LEDs travel side by side from a feeder bowl to a fixed bed, on this part. A linear vibrator shakes it 0.1 mm each way at 100 Hz.

Datum: the middle of the vibrator's four M3 threads, on its top face. They lie 45 mm to each side along the line, and 20.5 in front and behind.
- An LED has a lens 3 wide, 4.9 long and 2 high, and two 0.5 mm leads 26.5 long. Lenses point to the rear and start 12 mm behind the datum.
- The bed's end runs from 73 mm inboard (24 in front) to 78 (24 behind). Its lead level is 8.7 mm up.
- The bowl's outlet ends from 145 mm outboard (24 in front) to 150 (24 behind). Its lead level is 9.3 mm up.
- Nothing may touch either neighbour.
- An M3 sensor, 7.5 mm long, looks up at the lenses 114 mm outboard.
- A cover over the leads is screwed on along the front.

Yearly need: 20.

An LED must cross two gaps without catching. I set the lead level at 9.0 mm, so each joint steps down 0.3 mm, and leave 1 mm at both ends. The ends are slanted 6 degrees like their neighbours', so a lead bridges the gap bit by bit.

The rail is milled from 304 bar, 48 mm wide and 9.8 thick. The leads slide in a channel 0.8 mm deep. Behind it a groove 5 mm wide and 1 mm deeper guides the 4.9 mm lenses and keeps them off its floor. At the bowl's end both flare by 1.1 mm over the last 6 mm.

It overhangs its last screws by 104 mm. As a 9 mm thick cantilever that part rings at about 650 Hz, far above the 100 Hz drive.

Four clearance holes meet the vibrator's threads. One more M3 thread holds the cover's outer end, and another takes the sensor, which ends 0.5 mm under the groove.

The model, in build123d:

```python
"""Left LED rail. z = 0 is the floor of the lens groove, 8 above the brief's datum; y runs to the rear.
It is drawn with x outboard and then mirrored, so on the finished part x runs inboard."""

import math
from collections import namedtuple
from functools import cache
from build123d import *

LEFT, RIGHT = -1, 1  # hand of a station; a right-hand bowl feeds anticlockwise
Z = Vector(0, 0, 1)
CLEARANCE = {3: 3.4, 4: 4.5, 5: 5.5, 6: 6.6, 8: 9, 12: 13.5}
COUNTERBORE = {3: 6.5, 4: 8, 5: 10, 6: 11, 8: 15}
Stand = namedtuple("Stand", "frame top height rail_z")
SMALL_STAND, LARGE_STAND = Stand(320, 348, 772, 166), Stand(436, 494, 790, 143)
Drive = namedtuple("Drive", "mount mount_r flange spigot room disc pad leaf centres leaves leaf_r lug bolt magnet post armature gap screw cover_screw twist")  # twist: degrees each way, at most
SMALL_DRIVE = Drive(mount=(20, 15, 4), mount_r=60, flange=(170, 12), spigot=(156, 9), room=87, disc=(150, 9), pad=(72, 6), leaf=(87, 20, 1), centres=67, leaves=3, leaf_r=57, lug=26, bolt=8,
                    magnet=1, post=(14, 20), armature=(60, 26, 10), gap=0.4, screw=4, cover_screw=3, twist=0.15)
LARGE_DRIVE = Drive(mount=(40, 42, 8), mount_r=125, flange=(316, 38), spigot=(294, 12), room=197, disc=(286, 16), pad=(144, 8), leaf=(150, 35, 3), centres=130, leaves=3, leaf_r=114, lug=36, bolt=12,
                    magnet=2, post=(28, 72), armature=(120, 52, 16), gap=1, screw=8, cover_screw=4, twist=0.34)
Feeder = namedtuple("Feeder", "drive stand hand at turn seam cable")  # seam, cable: angles from the first spring pack
FEEDERS = {"Left": Feeder(SMALL_DRIVE, SMALL_STAND, LEFT, (-615, 100), -90, 180, 86),
           "Right": Feeder(SMALL_DRIVE, SMALL_STAND, RIGHT, (622, 100), -100, 180, -34),
           "Large": Feeder(LARGE_DRIVE, LARGE_STAND, LEFT, (990, 520), -45, 0, 165)}
JOINT_SKEW = 6
SMALL_OUTLET_L = 185
LED_OFFSET = 5
NESTS = {LEFT: -90, RIGHT: 60}
INSERTERS = {hand: NESTS[hand] + hand * LED_OFFSET for hand in NESTS}
BED_X = (-13, 112)
BED_Z = (-14, 1.8)
LEAD_CHANNEL = (-15, 12)
LENS_GROOVE = (12, 17)
LEAD_FLOOR = 1
LEAD_IN = (6, 1.1)
RISER_X = (113, 257)
RAIL_SCREWS_X = (-45, 45)
LED_RAIL_W = 48
LED_RAIL_UNDER = -8
LED_RAIL_SCREWS_Y = (-20.5, 20.5)
RAIL_FIBRE = (35, sum(LENS_GROOVE) / 2)


def about(width, middle=0):
    return (middle - width / 2, middle + width / 2)


def mid(span):
    return (span[0] + span[1]) / 2


def facing(at, way, x_way=None):
    """A place with its z along way."""
    return Plane(origin=Vector(at), x_dir=x_way, z_dir=way).location


def outline(corners):
    """A face through corners (u, v) or (u, v, radius)."""
    edges, ends = [], []
    for before, corner, after in zip(corners[-1:] + corners[:-1], corners, corners[1:] + corners[:1]):
        p = Vector(corner[:2])
        if len(corner) == 2 or not corner[2]:
            ends.append((p, p))
            continue
        a, b = (Vector(before[:2]) - p).normalized(), (Vector(after[:2]) - p).normalized()
        half = math.radians(a.get_angle(b)) / 2
        run, crown = corner[2] / math.tan(half), corner[2] / math.sin(half) - corner[2]
        ends.append((p + a * run, p + b * run))
        edges.append(Edge.make_three_point_arc(p + a * run, p + (a + b).normalized() * crown, p + b * run))
    edges += [Edge.make_line(a[1], b[0]) for a, b in zip(ends, ends[1:] + ends[:1]) if (a[1] - b[0]).length > 1e-6]
    return Face(Wire(edges))


def prism(plane, corners, span, mode=Mode.ADD):
    """An outline on Plane.XY, XZ or YZ, drawn out over span of the third axis."""
    way = Vector(*map(abs, plane.z_dir))
    extrude(Pos(way * span[0]) * (plane * outline(corners)), span[1] - span[0], dir=way, mode=mode)


def rods(d, points, way, length, mode=Mode.ADD):
    with Locations(*[facing(p, way) for p in points]):
        Cylinder(d / 2, length, align=(Align.CENTER, Align.CENTER, Align.MIN), mode=mode)


def drill(d, points, way, depth):
    rods(d, points, way, depth, Mode.SUBTRACT)


def clear(m, points, way, depth, sunk=0):
    """Holes for screws, counterbored if sunk."""
    drill(CLEARANCE[m], points, way, depth)
    if sunk:
        drill(COUNTERBORE[m], points, way, sunk)


def handed(part, hand):
    """A right-hand piece, or its mirror image."""
    with BuildPart() as p:
        add(part)
        if hand == LEFT:
            mirror(about=Plane.YZ, mode=Mode.REPLACE)
    return p.part


def skew(y):
    return y * math.tan(math.radians(JOINT_SKEW))


def led_channel(inner, end):
    """The leads slide on its floor, the lens in a groove along the rear; end(y) is its slanted outer end, where it is flared."""
    (front, _), (near, far), (long, wide) = LEAD_CHANNEL, LENS_GROOVE, LEAD_IN
    tips, lens = end(front), end(mid(LENS_GROOVE))
    prism(Plane.XY, [(inner, front), (tips - long, front), (tips + long, front - 2 * wide), (tips + long, near), (inner, near)], (LEAD_FLOOR, BED_Z[1]), Mode.SUBTRACT)
    prism(Plane.XY, [(inner, near), (lens - long, near), (lens + long, near - 2 * wide), (lens + long, far + 2 * wide), (lens - long, far), (inner, far)], (0, BED_Z[1]), Mode.SUBTRACT)


def led_rail_span(hand):
    """From the bed to the bowl's outlet, 1 short of each, about the middle of the vibrator's threads: at its front edge and at its rear edge."""
    bowl = abs(FEEDERS["Left" if hand == LEFT else "Right"].at[0])
    return (BED_X[1] + 1 - mid(RISER_X), bowl - SMALL_OUTLET_L - 1 - abs(INSERTERS[hand]) - mid(RISER_X))


def led_rail_screws(hand, z):
    """Two at the rear and two at the front go through into the vibrator; the front ones and the last hold the cover."""
    front, rear = LED_RAIL_SCREWS_Y
    return [(x, y, z) for y in (rear, front) for x in RAIL_SCREWS_X] + [(led_rail_span(hand)[1] - 16, front, z)]


def led_rail(hand):
    t, screws, (inner, outer), (front, rear) = BED_Z[1] - LED_RAIL_UNDER, led_rail_screws(hand, LED_RAIL_UNDER), led_rail_span(hand), about(LED_RAIL_W)
    with BuildPart() as p:
        prism(Plane.XY, [(inner, front), (outer - skew(LED_RAIL_W), front), (outer, rear), (inner - skew(LED_RAIL_W), rear)], (LED_RAIL_UNDER, BED_Z[1]))
        led_channel(inner - skew(LED_RAIL_W), lambda y: outer - skew(rear - y))
        clear(3, screws[:4], Z, t)
        drill(3, screws[4:] + [(outer - RAIL_FIBRE[0], RAIL_FIBRE[1], LED_RAIL_UNDER)], Z, t)
    return handed(p.part, hand)


@cache
def make_left_led_rail():
    return led_rail(LEFT)


result = make_left_led_rail()
```
